- Drives the rod of a double-acting air cylinder in a 32 mm aluminium bore, at up to 800 mm/s and 9 bar.
- Datum: the piston's middle plane. A 16 mm flange bears on each side at 11 mm, clamped with 7.5 kN round an 8.48 mm stud.
- The caps' faces are 76 mm apart; the stroke is 50 mm, with 2 mm to spare at the front.
- At the rear stop the piston rests on the cap's face, 31 mm across. A 1.6 mm air duct opens there, 13 mm from the axis, and must stay open.
- It carries a 32 x 24 x 3 seal, a guide band 31.8 mm outside, 1.5 thick and 6 wide, a magnet ring 31 x 24 x 4, and an 8.5 x 1.5 O-ring against leaks along the stud.
- 5,000 a year.

Bore, rim and grooves must run true to each other, so they are turned from 6061-T6 bar in one chucking. The caps leave 76 − 50 − 2 = 24 mm of length.

The body is 31.4 mm across and clears the bore by 0.3 mm a side. The guide band clears it by 0.1 mm, so it touches first and keeps aluminium off aluminium. The seal's groove is in the middle, with the band's towards the front and the magnet's towards the rear, and 1.65 mm of metal between them.

Both faces are recessed by 1 mm inside 28 mm. The duct's far edge is 13.8 mm from the axis, just inside the recess, so air still reaches it when the rim rests on the cap.

A gland at the rear of the 8.5 mm bore squeezes the O-ring by 20 per cent.

The part in FreeCAD (millimetres):

```python
"""Piston."""

import FreeCAD as App
import Part
from FreeCAD import Vector

BORE = 32
STROKE = 50
EDGE = 0.3
BARREL_L = 38 + STROKE
SPIGOT_L = 6
STATIC_GLAND = 1.2
STATIC_GROOVE_W = 2
PISTON_D = BORE - 0.6
OVERTRAVEL = 2  # left before the front cap at full stroke, so that the soft stop outside the cylinder can give
PISTON_L = BARREL_L - 2 * SPIGOT_L - STROKE - OVERTRAVEL
PISTON_RECESS_D, PISTON_RECESS = 28, 1  # keeps the cushion duct open at the stop
HUB_L = PISTON_L - 2 * PISTON_RECESS
BAND_D = BORE - 0.2
BAND_T = 1.5
BAND_W = 6
BAND_Z = -6.5
MAGNET_BORE = 24
MAGNET_W = 4
MAGNET_Z = 5.5
GROOVE_PLAY = 0.2
BAND_GROOVE = (BAND_D - 2 * BAND_T, BAND_Z, BAND_W + GROOVE_PLAY)
SEAL_GROOVE = (24, 0, 3.5)  # for a 32 x 24 x 3 piston seal
MAGNET_GROOVE = (MAGNET_BORE, MAGNET_Z, MAGNET_W + GROOVE_PLAY)
PISTON_GROOVES = (BAND_GROOVE, SEAL_GROOVE, MAGNET_GROOVE)
ROD_D = 12  # held to the standard rod of the 32 bore
STUD_D = 8.5


def band(bore, d, z, width):
    """A plain ring or a groove that starts at z."""
    ring = Part.makeCylinder(d / 2, width, Vector(0, 0, z))
    if bore > 0:
        ring = ring.cut(Part.makeCylinder(bore / 2, width, Vector(0, 0, z)))
    return ring


def circles(shape):
    """The circular edges of a shape."""
    return [edge for edge in shape.Edges if isinstance(edge.Curve, Part.Circle)]


piston = Part.makeCylinder(PISTON_D / 2, PISTON_L, Vector(0, 0, -PISTON_L / 2))
piston = piston.makeChamfer(EDGE, circles(piston))
for z in (-PISTON_L / 2, HUB_L / 2):
    piston = piston.cut(band(0, PISTON_RECESS_D, z, PISTON_RECESS))
for d, z, width in PISTON_GROOVES:
    piston = piston.cut(band(d, BORE, z - width / 2, width))
# Bore for the stud, with the gland of its O-ring at the rear
piston = piston.cut(band(0, STUD_D, -PISTON_L / 2, PISTON_L))
piston = piston.cut(band(0, STUD_D + 2 * STATIC_GLAND, HUB_L / 2 - STATIC_GROOVE_W, STATIC_GROOVE_W))
mouths = sorted(
    [edge for edge in circles(piston) if edge.Curve.Radius < ROD_D / 2],
    key=lambda edge: edge.CenterOfMass.z,
)
piston = piston.makeChamfer(EDGE, [mouths[0], mouths[-1]])

result = piston
Part.show(result)
```
